This block joins two drives in the hip of a running robot and rocks 25 degrees each way about a fore-and-aft axis. Measure from where that axis crosses the vertical yaw axis. The roll drive's output faces forward 87 mm behind, recessed in a 96 mm opening in a wall that ends 78 mm behind; it has six M6 threads and three 6 mm pins, 3 mm proud, on a 56 mm circle. The yaw drive enters from below: body 107 mm, flange seat 37.5 mm down, eight M4 screws and two 4 mm dowels on 116 mm. In front, a 14 mm pivot pin is pressed in on the roll axis, its shoulder 72 mm ahead; the pelvis wall stands at 78 mm. A landing brings 1.9 kN upward, 62 mm outboard, and each drive peaks at 220 N m. We need 100 a year, for use in light rain.

The piece has to hold two axes square to each other under shock, so I mill it from one block of 7075 and anodise it. Its body is a ring 46.5 mm high round the yaw drive, with 7.4 mm of wall at the sides. A 72 mm square pad, 21 mm thick, reaches back to the roll drive. Its corners are rounded to 16 mm, which brings them to 44 mm from the axis, inside the 48 mm radius of the opening.

The M6 heads sit inside the ring, so I pocket the rear half and leave a 7 mm floor for the yaw flange. The screws must go in before the yaw drive does. Four 9 mm holes through the front let a driver reach the lower four; the upper two are reached over the top. The front wall is 18 mm thick on the axis, enough for the pivot pin. The bore, the dowel holes and the pin holes have small lead-ins for assembly.

The model, in build123d:

```python
"""Hip cradle."""

import math
from dataclasses import dataclass
from build123d import *

ROLL_Z = -75
LIGHT_PRESS = 0.02
EASY = 0.15
PITCH = {2: 0.4, 2.5: 0.45, 3: 0.5, 4: 0.7, 5: 0.8, 6: 1, 8: 1.25}
CLEAR = {2: 2.4, 2.5: 2.9, 3: 3.4, 4: 4.5, 5: 5.5, 6: 6.6}
COUNTERBORE = {2: 4.3, 2.5: 5.1, 3: 6.2, 4: 7.8, 5: 9.5, 6: 11}
LEAD_IN = 0.5
PIN_LEAD_IN = 0.3
CUT = Mode.SUBTRACT
HANGING = (Align.CENTER, Align.CENTER, Align.MAX)
OVER = Rot(180, 0, 0)


def polar(r, angle, centre=(0, 0)):
    return centre[0] + r * math.cos(math.radians(angle)), centre[1] + r * math.sin(math.radians(angle))


def plate(u0, u1, v0, v1, r=0):
    with BuildSketch() as s:
        with Locations(((u0 + u1) / 2, (v0 + v1) / 2)):
            RectangleRounded(abs(u1 - u0), abs(v1 - v0), r) if r else Rectangle(abs(u1 - u0), abs(v1 - v0))
    return s.sketch


def belt(*wheels):
    """The outline of a belt laid anticlockwise round circles (u, v, r); one of negative radius presses on it from outside."""
    spans = []
    for (u0, v0, r0), (u1, v1, r1) in zip(wheels, wheels[1:] + wheels[:1]):
        way = math.degrees(math.atan2(v1 - v0, u1 - u0) - math.acos((r0 - r1) / math.hypot(u1 - u0, v1 - v0)))
        spans.append((way, polar(r0, way, (u0, v0)), polar(r1, way, (u1, v1))))
    with BuildSketch() as s:
        with BuildLine():
            for (u, v, r), before, after in zip(wheels, spans[-1:] + spans, spans):
                wrap = (after[0] - before[0]) % 360 - 360 * (r < 0)
                ThreePointArc(before[2], polar(r, before[0] + wrap / 2, (u, v)), after[1])
                Line(after[1], after[2])
        make_face()
    return s.sketch


def slab(sketch, axis, a, b, mode=Mode.ADD, at=Location()):
    """Extrudes a sketch along an axis from a to b. It is drawn in (y, z), (x, z) or (x, y)."""
    low, high = sorted((a, b))
    plane = {"x": Plane.YZ.offset(low), "y": Plane.XZ.offset(-high), "z": Plane.XY.offset(low)}[axis]
    place = at * plane.location
    return extrude(place * sketch, high - low, dir=Plane(place).z_dir, mode=mode)


def seats(way, level, points):
    """Places on a face that looks along way ("+x" to "-z"), each with its Z out of the face."""
    sign, k = int(way[0] + "1"), "xyz".index(way[1])
    normal = [sign * (i == k) for i in range(3)]
    return [Plane((*p[:k], level, *p[k:]), (0, 0, 1) if k == 0 else (1, 0, 0), normal).location for p in points]


def seat(way, level, point=(0, 0), clock=0):
    return seats(way, level, [point])[0] * Rot(0, 0, clock)


def circle_of(place, d, angles):
    return [place * Pos(*polar(d / 2, a)) for a in angles]


def raised(places, by):
    return [p * Pos(0, 0, by) for p in places]


def holes(places, d, depth):
    with Locations(*places):
        Cylinder(d / 2, depth, align=HANGING, mode=CUT)


def lead_in(places, d, size=LEAD_IN):
    with Locations(*places):
        Cone(d / 2, d / 2 + size, size, align=HANGING, mode=CUT)


def fitted(places, d, depth, lead=LEAD_IN):
    """A bore that takes a pin, a bearing or a pilot."""
    holes(places, d, depth)
    lead_in(places, d, lead)


def tapped(places, size, depth, through=False):
    """A blind thread is drilled three pitches deeper."""
    holes(places, size, depth)
    if not through:
        holes(places, size - PITCH[size], depth + 3 * PITCH[size])


def screw_holes(places, size, grip, sunk=0):
    """Clearance holes under the heads' seats, and counterbores above them."""
    holes(places, CLEAR[size], grip)
    if sunk:
        holes(raised(places, sunk), COUNTERBORE[size], sunk)


BEARINGS = {  # bore, over the inner ring, outside, width
    "6801": (12, 14.9, 21, 5), "6802": (15, 17.9, 24, 5), "6803": (17, 19.9, 26, 5), "6804": (20, 23.8, 32, 7), "6001": (12, 17.2, 28, 8),
    "CRBS808": (80, 87, 96, 8), "CRBS608": (60, 67, 76, 8), "CRBT405": (40, 44.5, 51, 5),
}
PIN_PROUD = 3
PIN_ANGLES = (60, 180, 300)


@dataclass(frozen=True)
class Drive:
    """Diameters, and depths behind the output face."""
    size: str
    d: float
    length: float
    flange: float
    pilot: float
    face: float  # front of the mounting flange
    back: float  # its rear
    bolt: float
    bolt_length: float
    bolts: int
    bolt_circle: float
    dowel_angles: tuple  # two dowels on the bolt circle take the torque into the link
    out_screw: float
    out_angles: tuple
    out_circle: float
    pin: float
    clamp: tuple  # the screws that draw flange and carrier together across the output bearing's inner ring
    clamp_circle: float
    clamp_angles: tuple
    keeper: tuple  # the retainer's own screws
    seal: tuple
    nose: float  # front of the output bearing
    bearing: str
    gear_d: float
    gear_length: float
    ring_pitch: float
    stages: tuple
    wall: float  # the bearing plate, and the winding heads
    rotor_bearing: str
    sun_seat: float
    stator: float
    stack: float
    rotor: tuple
    sleeve: float
    lead: float
    board_gap: float  # behind the winding heads
    cover_floor: float
    grams: tuple  # stator, rotor, gear ring, carrier, sun, output bearing
    gears: str

    split = property(lambda s: s.nose + 1)
    gear_front = property(lambda s: s.nose + BEARINGS[s.bearing][3])
    gear_rear = property(lambda s: s.gear_front + 0.5 + s.gear_length)
    core = property(lambda s: s.gear_rear + 2 * s.wall + 0.5)
    motor_rear = property(lambda s: s.core + s.stack + s.wall)
    board = property(lambda s: s.motor_rear + s.board_gap)
    rotor_shoulder = property(lambda s: s.gear_rear + 2 * BEARINGS[s.rotor_bearing][3] + BEARING_GAP)
    rotor_disc = property(lambda s: s.board - READING_GAP - CODE_DISC_T)
    rotor_seat = property(lambda s: BEARINGS[s.rotor_bearing][1] - 0.4)
    joint = property(lambda s: s.board + 3)
    recess = property(lambda s: s.d - 1.8)
    cover_circle = property(lambda s: s.d - 5.2)
    cover_seat = property(lambda s: s.board + 4)
    lead_circle = property(lambda s: s.stator - 7)
    bolt_angles = property(lambda s: [(k + 0.5) * 360 / s.bolts for k in range(s.bolts)])
    dowel = property(lambda s: (s.bolt, s.bolt_length - 2))
    dowel_in = property(lambda s: s.dowel[1] - s.back + s.face + 0.5)
    ratio = property(lambda s: s.stages[0] * s.stages[1])


LARGE = Drive("Large", d=107, length=74, flange=125, pilot=96, face=3, back=12.5, bolt=4, bolt_length=16, bolts=8, bolt_circle=116, dowel_angles=(135, 315),
              out_screw=6, out_angles=(30, 90, 150, 210, 270, 330), out_circle=56, pin=6, clamp=(4, 16), clamp_circle=68, clamp_angles=(15, 105, 135, 225, 255, 345),
              keeper=(3, 6), seal=(84, 92, 4), nose=7.5, bearing="CRBS808", gear_d=93, gear_length=19, ring_pitch=87, stages=(4, 5), wall=2.5, rotor_bearing="6803", sun_seat=15,
              stator=98, stack=23, rotor=(70, 78), sleeve=12, lead=3, board_gap=1, cover_floor=2, grams=(490, 230, 125, 380, 22, 122), gears="Hip")
BEARING_GAP = 1
CODE_DISC_T = 1.5
READING_GAP = 1.3


def front_bolts(s, at):
    """Places on the front of the mounting flange, looking the way the output does."""
    return circle_of(at * Pos(0, 0, -s.face), s.bolt_circle, s.bolt_angles)


def output_screws(s, at, grip):
    return circle_of(at * Pos(0, 0, grip), s.out_circle, s.out_angles)


def dowel_places(s, at, rear_first=True):
    """On the face of the link that the flange lies against, looking at the flange."""
    places = circle_of(at * Pos(0, 0, -s.back if rear_first else -s.face), s.bolt_circle, s.dowel_angles)
    return places if rear_first else [p * OVER for p in places]


def dowel_seats(s, places, depth=None):
    fitted(places, s.bolt - LIGHT_PRESS, depth or s.dowel_in + 2, PIN_LEAD_IN)


def drive_bore(s, at, depth):
    """The seat of a drive that goes in rear first."""
    fitted([at * Pos(0, 0, -s.back)], s.d + EASY, depth)
    tapped(raised(front_bolts(s, at), s.face - s.back), s.bolt, s.bolt_length - s.back + s.face + 1.5)
    dowel_seats(s, dowel_places(s, at))


def output_holes(s, at, grip, sunk=0, cable=0):
    """What a link needs to sit on a drive's output: screw holes, holes for the three pins, a way for the cable."""
    screw_holes(output_screws(s, at, grip), s.out_screw, grip, sunk)
    fitted(circle_of(at * OVER, s.out_circle, PIN_ANGLES), s.pin + 0.03, PIN_PROUD + 1, PIN_LEAD_IN)
    if cable:
        holes([at * OVER], s.sleeve + 1, cable)


BASE_X = 90
YAW_Z = -125
CRADLE_ROLL = seat("+x", LARGE.face - BASE_X)
YAW_DRIVE = seat("-z", YAW_Z - ROLL_Z, clock=45)
CRADLE_GRIP = 21
CRADLE_FRONT = 72
CRADLE_TOP = 9
TRUNNION_D = 14

bottom, rear = YAW_Z - ROLL_Z + LARGE.back, LARGE.face - BASE_X
with BuildPart() as p:
    slab(belt((CRADLE_FRONT - 34, 27, 34), (-57, 43, 18), (-57, -43, 18), (CRADLE_FRONT - 34, -27, 34)), "z", bottom, CRADLE_TOP)
    slab(plate(-36, 36, -36, 36, 16), "x", rear, rear + CRADLE_GRIP)
    slab(plate(58, CRADLE_FRONT, -14, 14), "z", CRADLE_TOP, 14)
    drive_bore(LARGE, YAW_DRIVE, 60)
    slab(plate(rear + CRADLE_GRIP, 0, -48, 48, 10.5), "z", -30.5, CRADLE_TOP, CUT)  # room for the screw heads
    output_holes(LARGE, CRADLE_ROLL, CRADLE_GRIP)
    holes([h for h in output_screws(LARGE, CRADLE_ROLL, CRADLE_FRONT - rear) if h.position.Z < CRADLE_TOP], 9, 32)  # driver access
    fitted([seat("+x", CRADLE_FRONT)], TRUNNION_D, 20)

result = p.part
```
